- Job: a pivot on the side of a panel-washing robot. A forked arm hooks over it and swings up to 10 degrees.
- Datum: the outer face of the robot's side plate, which is 8 mm thick and has a reamed 10 mm hole.
- The arm is 10 mm thick and must stay at least 1 mm off the plate. A polymer bush, 10 bore and 10 long, sits on the pivot, inside the fork.
- An M6 screw comes from outside, with a washer 18 across that keeps the arm on. It passes right through to a nut or block on the plate's inner face.
- Load: 170 N downwards in the middle of the arm. At one of the four places the screw also holds a safety-line eye, which can push it sideways with up to 2 kN.
- Wash water, outdoors.
- 1,200 a year.

The screw alone would carry the arm in bending, so the stud takes the load and the screw only clamps. I turn it from 303 stainless bar, which machines well and stands the wash water.

A spigot of 10.02 is pressed into the plate's 10 mm hole. It is 7.5 long, half a millimetre short of the plate's inner face, so that the nut or block pulls on the plate and draws the collar tight. The collar is 20 across and 1.5 thick, and keeps the arm off the plate.

The journal is 9.95 in diameter, for the bush to turn on, and 10.5 long, which leaves the 10 mm arm 0.25 each side under the washer. The bore is 6.1, close round the M6 screw, so a sideways push goes through the spigot into the plate. With 170 N acting 6.75 mm from the plate, the hollow spigot sees about 14 MPa.

CAD program (CadQuery, mm):

```python
"""Pivot stud. The spigot's inner end lies at z = 0 and the side plate's outer face at z = 7.5; z points out of the plate, toward the arm."""

import cadquery as cq

FIT = 0.02
LEAD_IN = 0.5
STUD_D = 10
STUD_SPIGOT = 7.5
STUD_COLLAR = 1.5
STUD_PLAY = 0.25
ARM_T = 10
COLLAR_D = 20
BORE_D = 6.1

spigot = (
    cq.Workplane("XY")
    .circle((STUD_D + FIT) / 2)
    .extrude(STUD_SPIGOT)
    .faces("<Z")
    .edges()
    .chamfer(LEAD_IN)
)

collar = (
    cq.Workplane("XY", origin=(0, 0, STUD_SPIGOT))
    .circle(COLLAR_D / 2)
    .extrude(STUD_COLLAR)
    .edges("%CIRCLE")
    .chamfer(STUD_COLLAR / 4)
)

pivot = (
    cq.Workplane("XY", origin=(0, 0, STUD_SPIGOT + STUD_COLLAR))
    .circle((STUD_D - 0.05) / 2)
    .extrude(ARM_T + 2 * STUD_PLAY)
    .faces(">Z")
    .edges()
    .chamfer(LEAD_IN)
)

# through bore, with a lead-in at both ends
result = (
    spigot.union(collar)
    .union(pivot)
    .faces(">Z")
    .workplane(origin=(0, 0, 0))
    .hole(BORE_D)
    .edges("%CIRCLE")
    .edges(cq.selectors.RadiusNthSelector(0))
    .chamfer(LEAD_IN)
)
```
